This circuit board is also the chassis of a 230 g two-wheeled robot. Datum: its centre, x along the axle, nose toward -y.

- Wheels: 42 mm diameter, 18.6 wide, centred at x = ±45.8, axis 5 mm above the top face.
- Motor brackets: M2 screws at (±28.4, ±9), 1.3 mm pegs at (±28.4, ±11.7); motor wires at (±13.95, ±3.5).
- Cell holders: M3 at (0, -29.2) and (0, 32.6); leads at x = -28.25, 2.2 mm either side of each screw's y.
- Caster: 2.2 mm screws at (±8.5, 51), 1.3 mm pegs at (±4, 51).
- 2 x 7 pins at 2.54 mm: (0, 13.4) and (0, -49.8).
- Programmer, 2 x 3: (-43.1, -26.8). Radio, six in line: (-44, 26.2).
- Space for switch, buzzer, lamps, crystal, jumpers, users' circuits and an M3 deck.
- Fits a 135 mm circle; 2,000 a year.

The board must carry the load and connect everything, so I use FR4, 1.6 mm thick, drilled and routed. A 120 mm disc encloses both wheels and stays well inside the 135 mm circle.

The notches start at x = ±35.5, 1 mm from the tyre's inner face. At the board's top, 5 mm below the axle, a 42 mm wheel is 40.8 mm long. The 44.4 mm notch leaves 1.8 mm at each end. Its inner corners have a 0.6 mm radius.

Screw holes are clearance holes: 2.2 for M2, 3.2 for M3 and 2.4 for the caster. The pegs get 1.4 mm holes, so they, not the screws, set position. Header pins get 1.0 mm.

Four more 3.2 mm holes near the rim take a deck. Spare pad fields in the middle, at the nose and at the rear right take users' circuits. Small 0.8 mm holes tie the ground areas of both sides together.

The model, in CadQuery:

```python
"""Main board."""

import math

import cadquery as cq

SIDES = (1, -1)  # left, right
GEARBOX_L = 9
CAN_L = 15
TAGS_APART = 7
TAG_L = 1.5
CAN_END = -GEARBOX_L - CAN_L
GEARBOX_X = 39.7
BOARD_D, BOARD_T = 120, 1.6
NOTCH_X, NOTCH_L, NOTCH_R = 35.5, 44.4, 0.6
DECK_HOLES = [(s * 35.2, y) for s in SIDES for y in (-36.5, 42)]
M2_HOLE, M3_HOLE, PIN_HOLE, SMALL_HOLE, TAG_HOLE = 2.2, 3.2, 1, 0.8, 1.2
PEG_HOLE = 1.4
PITCH = 2.54
SCREW_X = 28.4
SCREWS_APART = 18
BRACKET_PEGS_APART = 23.4
HOLDER_Y = (-29.2, 32.6)
RECESS_X = 28.1
STRIP_T = 0.3
LEGS_APART = 4.4
LEG_X = -RECESS_X - STRIP_T / 2
CASTER_Y = 51
CASTER_SCREWS_APART = 17
CASTER_HOLE = 2.4
CASTER_PEGS_APART = 8
LCD_Y = 13.4
BUZZER_AT = (43.7, -28.2)
BUZZER_PINS = 6.5
LED_AT = {"green": [(-16, -48.3)], "red": [(16, -48.3), (46.2, 25.8)]}
SWITCH_AT = (38.4, 27.2)
SWITCH_PITCH = 2
SWITCH_ROWS = 5
ISP_AT, RADIO_AT, NOSE_AT = (-43.1, -26.8), (-44, 26.2), (0, -49.8)
JUMPER_AT = [(-11.1, -10.9), (6.7, -10.9)]
CRYSTAL_AT, CRYSTAL_PINS = (-32, -18.4), 4.88
MOTOR_PAD_X = GEARBOX_X + CAN_END - TAG_L / 2 - 1


def grid(at, columns, rows=1, dx=PITCH, dy=PITCH, turn=0):
    """The middles of a field of pins, column by column."""
    c, s = math.cos(math.radians(turn)), math.sin(math.radians(turn))
    spots = [((i - (columns - 1) / 2) * dx, (k - (rows - 1) / 2) * dy) for i in range(columns) for k in range(rows)]
    return [(at[0] + x * c - y * s, at[1] + x * s + y * c) for x, y in spots]


PINS = {
    "display": (PIN_HOLE, grid((0, LCD_Y), 7, 2)),
    "nose": (PIN_HOLE, grid(NOSE_AT, 7, 2)),
    "isp": (PIN_HOLE, grid(ISP_AT, 3, 2)),
    "radio": (PIN_HOLE, grid(RADIO_AT, 6)),
    "switch": (PIN_HOLE, grid(SWITCH_AT, 3, 2, dx=SWITCH_PITCH, dy=SWITCH_ROWS)),
    "buzzer": (PIN_HOLE, grid(BUZZER_AT, 2, dx=BUZZER_PINS)),
    "crystal": (SMALL_HOLE, grid(CRYSTAL_AT, 1, 2, dy=CRYSTAL_PINS)),
    **{f"jumper {k}": (PIN_HOLE, grid(at, 2)) for k, at in enumerate(JUMPER_AT)},
    **{f"lamp {k}": (PIN_HOLE, grid(at, 1, 2)) for k, at in enumerate(LED_AT["green"] + LED_AT["red"])},
    **{f"motor {k}": (PIN_HOLE, grid((s * MOTOR_PAD_X, 0), 1, 2, dy=TAGS_APART)) for k, s in enumerate(SIDES)},
    **{f"holder {k}": (TAG_HOLE, grid((LEG_X, y), 1, 2, dy=LEGS_APART)) for k, y in enumerate(HOLDER_Y)},
}
SPARE_PADS = {
    "middle front": (PIN_HOLE, grid((0, -2.1), 7, 2)),
    "middle rear": (PIN_HOLE, grid((0, 5.6), 7, 2)),
    **{f"rear row {k}": (PIN_HOLE, grid(at, 6)) for k, at in enumerate([(-42.6, 29.8), (-40.1, 33.4), (-38.7, 36.9)])},
    **{f"nose inner {k}": (PIN_HOLE, grid((s * 22.7, -51.6), 3, 2, turn=s * 24)) for k, s in enumerate(SIDES)},
    **{f"nose outer {k}": (PIN_HOLE, grid((s * 39.4, -40.7), 3, 2, turn=s * 44)) for k, s in enumerate(SIDES)},
}
GROUND_HOLES = [*grid((29.3, 0), 3, 4, dx=3.2, dy=3.9), *grid((32.6, 0), 1, 2, dy=21.4), *grid((-29, 0), 3, 4, dx=2, dy=3.9), *grid((-19.8, 1.2), 1, 4, dy=4.3),
                *[spot for at in [(-3.8, -21.7), (3.8, -21.7), (7, 33.8), (-20.3, 45), (24.6, 45), (-32.6, 47)] for spot in grid(at, 3, dx=2)]]
BRACKET_HOLES = [(s * SCREW_X, t * SCREWS_APART / 2) for s in SIDES for t in SIDES]
PEG_HOLES = grid((0, 0), 2, 2, dx=2 * SCREW_X, dy=BRACKET_PEGS_APART) + grid((0, CASTER_Y), 2, dx=CASTER_PEGS_APART)
HOLDER_HOLES = [(0, y) for y in HOLDER_Y]
CASTER_HOLES = grid((0, CASTER_Y), 2, dx=CASTER_SCREWS_APART)


def main_board_blank():
    notches = (  # wheel notches
        cq.Workplane("XY")
        .pushPoints([(s * (NOTCH_X + BOARD_D / 4), 0) for s in SIDES])
        .box(BOARD_D / 2, NOTCH_L, BOARD_T, centered=(True, True, False))
        .edges("|Z")
        .fillet(NOTCH_R)
    )
    return cq.Workplane("XY").circle(BOARD_D / 2).extrude(BOARD_T).cut(notches)


fixings = [(M3_HOLE, DECK_HOLES + HOLDER_HOLES), (M2_HOLE, BRACKET_HOLES), (CASTER_HOLE, CASTER_HOLES), (PEG_HOLE, PEG_HOLES)]
holes = cq.Workplane("XY")
for drill, spots in [*fixings, *PINS.values(), *SPARE_PADS.values(), (SMALL_HOLE, GROUND_HOLES)]:
    holes = holes.pushPoints(spots).circle(drill / 2)

result = main_board_blank().cut(holes.extrude(BOARD_T))
```
